- Cools the underside of a drone's motor controller and supports the board on its four screws.
- Datum: the deck's top face at the aircraft's centre; x sideways, y along the flight, in mm.
- M3 screws at (±15.25, ±15.25), each through a press nut that stands 1.5 above the deck.
- Board underside at z = 9.5. Rubber grommets, 6.5 across, hang 2 below it at the screws.
- Two rows of transistors at x = ±22.9. Soft thermal pads, 7 wide and 46 long, lie against them; their lower faces are at z = 7.8.
- Live solder joints at x = ±29.2, in holes 1.8 wide: no contact.
- Air moves along y through the open bay. The board cuts power back at 110 °C, with up to 90 A lasting from the battery.
- 1,500 a year.

Everything that this part touches runs in straight lines along the flight, so a constant section works: extruded in 6063-T6, sawn to 46 mm, the pads' length, and drilled.

Two rails, 6.5 mm wide and 6 mm high, stand on the press nuts and carry the grommets. Holes of 3.4 mm pass the screws. A 1.7 mm web joins the rails, and two lands rise 0.8 mm from it to meet the thermal pads at z = 7.8.

The width is 54 mm, which ends 1.3 mm short of the solder holes. Thirteen fins, 1.2 mm thick and 4.8 mm high, hang from the web, three of them under each transistor row, where the heat enters. They stop 0.5 mm above the deck and lie along the air's path. Black anodising helps the surface to radiate.

How much current it can cool depends on the air speed, so this needs a test at 90 A.

The model, in CadQuery:

```python
"""Heat sink. An extruded section, fins down and along the flight. Two rails stand on the press nuts and carry the grommets; two lands rise to the transistors. Here z = 0 is the rails' underside, 1.5 mm above the deck."""

import cadquery as cq

PLATE_T = 3
ARM_T = 8
BASE_Z = 3                                  # the aircraft stands on its bolt heads
BASE_T = 4
ARM_Z = BASE_Z + BASE_T
CENTRE_Z = ARM_Z + ARM_T
DECK_Z = CENTRE_Z + PLATE_T
STACK = 30.5                                # standard 30.5 x 30.5 board pattern
PRESS_NUT_H = 1.5
GROMMET_D = 6.5
GROMMET_LIP = 2
SINK_H = 6
ESC_Z = DECK_Z + PRESS_NUT_H + SINK_H + GROMMET_LIP
SINK_W, SINK_L, SINK_BASE, SINK_Z = 54, 46, 1.7, DECK_Z + PRESS_NUT_H      # heat sink under the speed controller
SINK_HOLE, SINK_ROOM, FIN_T, FIN_H, FIN_X = 3.4, 2.5, 1.2, 4.8, (0, 3.2, 6.4, 9.6, 20.8, 23.6, 26.4)
FET_X, FET_H, PAD_W, PAD_T, PAD_SQUEEZE = 22.9, 1, 7, 1, 0.3      # a gap pad on each row of transistors
LAND_GAP = FET_H + PAD_T - PAD_SQUEEZE      # from the board to a sink's land


def pair(x, y):
    return [(x, y), (-x, y)]


def four(x, y):
    return pair(x, y) + pair(x, -y)


STACK_HOLES = four(STACK / 2, STACK / 2)

top, land = ESC_Z - SINK_ROOM - SINK_Z, SINK_ROOM - LAND_GAP
fins = sorted({side * x for x in FIN_X for side in (1, -1)})

sink = (
    cq.Workplane("XZ")
    .pushPoints([(0, top - SINK_BASE / 2)])
    .rect(SINK_W, SINK_BASE)
    .extrude(SINK_L / 2, both=True)
    .pushPoints(pair(STACK / 2, SINK_H / 2))
    .rect(GROMMET_D, SINK_H)
    .extrude(SINK_L / 2, both=True)
    .pushPoints(pair(FET_X, top + land / 2))
    .rect(PAD_W, land)
    .extrude(SINK_L / 2, both=True)
    .pushPoints([(x, top - SINK_BASE - FIN_H / 2) for x in fins])
    .rect(FIN_T, FIN_H)
    .extrude(SINK_L / 2, both=True)
    .copyWorkplane(cq.Workplane("XY", origin=(0, 0, top + land)))
    .pushPoints(STACK_HOLES)
    .hole(SINK_HOLE)
)

result = sink
```
